- Design the swing arm of a robot vacuum's left drive wheel. It is also the gear case, closed by a separate outer cover.
- Datum: pivot axis, at the case's inner face; x forward to the axle, y down, z outward.
- Motor, on the pivot: 27.7 mm across, 46 long, pointing inward; pilot 10 mm, two M2.5 screws 16 mm apart.
- Gear pins 3 mm across at x 15 and 36; axle at x 64 in a 10 × 19 × 5 bearing, from z −3 to 2.
- Two greased saddles carry the arm on the pivot axis, near z −2 and −32.
- A spring hooks on at x −4, y −28, z 7.5 and pulls forward with 32 N.
- Swing: 25° down from a stop above the axle; a lower stop, its underside at y 0, and a switch, at x −20.8 and z 3, lie behind the pivot.
- Wheel: 80 mm across and 15 wide, its middle plane at z −8.5, up to 22 N and 1.1 N m. Hair and dust around it.
- 150,000 a year.

The motor already sits on the pivot, so its holder can be the bearing. A cup 31.8 mm across and 34 mm long surrounds the can and turns in both saddles, and no separate pivot pin is needed.

From there a tapered tub runs to the axle, with end radii of 16.8 and 25.2 mm, walls of 1.6 mm and a 9 mm high rim for the cover. Bosses inside hold the gear pins. The bearing's seat stands out toward the wheel, which brings the bearing close to the load.

The spring lever is 3 mm thick. At its root, 12 mm below the eye, it is 15 mm wide and sees 32 × 12 / (3 × 15² / 6) = 3.4 MPa. A fin behind the pivot meets the lower stop and works the switch.

Glass-filled PBT keeps the gear centres true near a warm motor. It is injection moulded and parted at the rim, with the cup cored from the other side.

The part in CadQuery (millimetres):

```python
"""Left arm."""

from math import acos, cos, radians, sin, tan
import cadquery as cq

SIDES = (1, -1)  # of the arm's middle line, along y
CASE_WALL = 1.6
DRAFT = 0.7
TIGHT = 0.09
SLIP = 0.06
SMALL_BOSS_D = 5.0
SMALL_PILOT_D = 1.75
WHEEL_STAGES = [(0.5, 12, 48), (0.7, 12, 48), (1.0, 12, 44)]  # module, pinion, wheel
WHEEL_CENTRES = [sum(m * (a + b) / 2 for m, a, b in WHEEL_STAGES[:k]) for k in range(4)]
ARM_L = WHEEL_CENTRES[3]
ARM_DROP = 25
ARM_RIM = 9
ARM_ENDS = (16.8, 25.2)
CUP_D = 31.8
CUP_L = 34
FIN_R = 22.5
ARM_EARS = [(x, s * y) for x, y in ((30, 22.7), (84, 19)) for s in SIDES]
LEVER_EYE = (-4, 28)
LEVER_EYE_D = 2.4
MOTOR_D = 27.7
MOTOR_PILOT = 10
MOTOR_HOLES = 16
PIN_D = 3


def lean(z0, z1, draft=DRAFT):
    return abs(z1 - z0) * tan(radians(draft))


def rod(x, y, d, z0, z1):
    return cq.Solid.makeCylinder(d / 2, z1 - z0, cq.Vector(x, y, z0))


def post(x, y, d, z0, z1, draft=DRAFT):
    """d across at z0, narrowing toward z1."""
    return cq.Solid.makeCone(
        d / 2, d / 2 - lean(z0, z1, draft), abs(z1 - z0), cq.Vector(x, y, z0), cq.Vector(0, 0, z1 - z0)
    )


def seat(x, y, mouth, floor, d, draft=0):
    """A blind hole with a lead-in."""
    hole = post(x, y, d, mouth, floor, draft) if draft else rod(x, y, d, floor, mouth)
    return cq.Workplane(obj=hole).union(post(x, y, d + 0.8, mouth + 0.1, mouth - 0.4, 45))


def pilot(x, y, mouth, floor, d):
    """A cored hole for a thread-forming screw."""
    return seat(x, y, mouth, floor, d, 0.55)


def band(z, by=0.0):
    """The outline of a band round the arm's two ends."""
    r0, r1 = ARM_ENDS[0] + by, ARM_ENDS[1] + by
    t = acos((r0 - r1) / ARM_L)
    return (
        cq.Workplane("XY", origin=(0, 0, z))
        .moveTo(r0 * cos(t), r0 * sin(t))
        .threePointArc((-r0, 0), (r0 * cos(t), -r0 * sin(t)))
        .lineTo(ARM_L + r1 * cos(t), -r1 * sin(t))
        .threePointArc((ARM_L + r1, 0), (ARM_L + r1 * cos(t), r1 * sin(t)))
        .close()
        .val()
    )


def tub(z0, z1, by=0.0):
    return cq.Solid.makeLoft([band(z0, by), band(z1, by - lean(z0, z1))], True)


PIN_Z, LONG_PIN_Z = 0.8, -1.2  # the floors of the gear pins' holes
BIG_BEARING_Z = -3


def arm_fin():
    """Meets the lower stop when the wheel has dropped, and presses the switch in the last 4 degrees."""
    x0, x1, y0, y1 = -FIN_R, -CUP_D / 2 + 0.6, -3.2, 0.02
    inset = 2 * lean(ARM_RIM, 0, 0.55)
    return (
        cq.Workplane("XY", origin=((x0 + x1) / 2, (y0 + y1) / 2, ARM_RIM))
        .rect(x1 - x0, y1 - y0)
        .workplane(offset=-ARM_RIM)
        .rect(x1 - x0 - inset, y1 - y0 - inset)
        .loft(ruled=True)
        .rotate((0, 0, 0), (0, 0, 1), ARM_DROP)
    )


def spring_lever():
    ex, ey = LEVER_EYE
    return (
        cq.Workplane("XY", origin=(0, 0, ARM_RIM - 3))
        .polyline([(-13, 9.5), (4.6, 13), (ex + 3, ey + 3.2), (ex - 3.4, ey + 3.2)])
        .close()
        .extrude(3)
        .edges("|Z")
        .edges(">Y")
        .fillet(2.4)
    )


def make_right_arm():
    """The gear case, which is the swing arm too; its motor cup is the pivot."""
    ex, ey = LEVER_EYE
    arm = (
        cq.Workplane(obj=tub(ARM_RIM, 0))
        .union(post(0, 0, CUP_D, 0, -CUP_L))
        .union(post(ARM_L, 0, 23, 0, BIG_BEARING_Z - 1.4))
    )
    for x, y in ARM_EARS:
        arm = arm.union(post(x, y, SMALL_BOSS_D + 0.3, ARM_RIM, 0))
    arm = (
        arm.union(arm_fin())
        .union(spring_lever())
        .cut(tub(ARM_RIM, CASE_WALL, -CASE_WALL))
        .cut(post(0, 0, MOTOR_D + 1.1, -CUP_L, 0, 0.6))
        .union(rod(WHEEL_CENTRES[1], 0, 6, 1, 4.2))
        .union(rod(WHEEL_CENTRES[2], 0, 7, 1, 2.6))
        .union(rod(WHEEL_CENTRES[2], 0, 5.8, LONG_PIN_Z - 1, 1))
        .union(rod(ARM_L, 0, 22.4, 1, 2))
    )
    for x, z, floor in zip(WHEEL_CENTRES[1:], (4.2, 2.6), (PIN_Z, LONG_PIN_Z)):
        arm = arm.cut(seat(x, 0, z, floor, PIN_D + SLIP))
    arm = (
        arm.cut(seat(ARM_L, 0, 2, BIG_BEARING_Z, 19 - TIGHT))  # seat of a 6800 bearing
        .cut(rod(ARM_L, 0, 15.5, -6, 0))
        .cut(rod(0, 0, MOTOR_PILOT + 0.1, -1, 3))
        .cut(rod(ex, ey, LEVER_EYE_D, 0, 10))
    )
    for s in SIDES:
        arm = arm.cut(rod(0, s * MOTOR_HOLES / 2, 2.8, -1, 3))
    for x, y in ARM_EARS:
        arm = arm.cut(pilot(x, y, ARM_RIM, 1.2, SMALL_PILOT_D))
    return arm


result = make_right_arm().mirror("XZ")
```
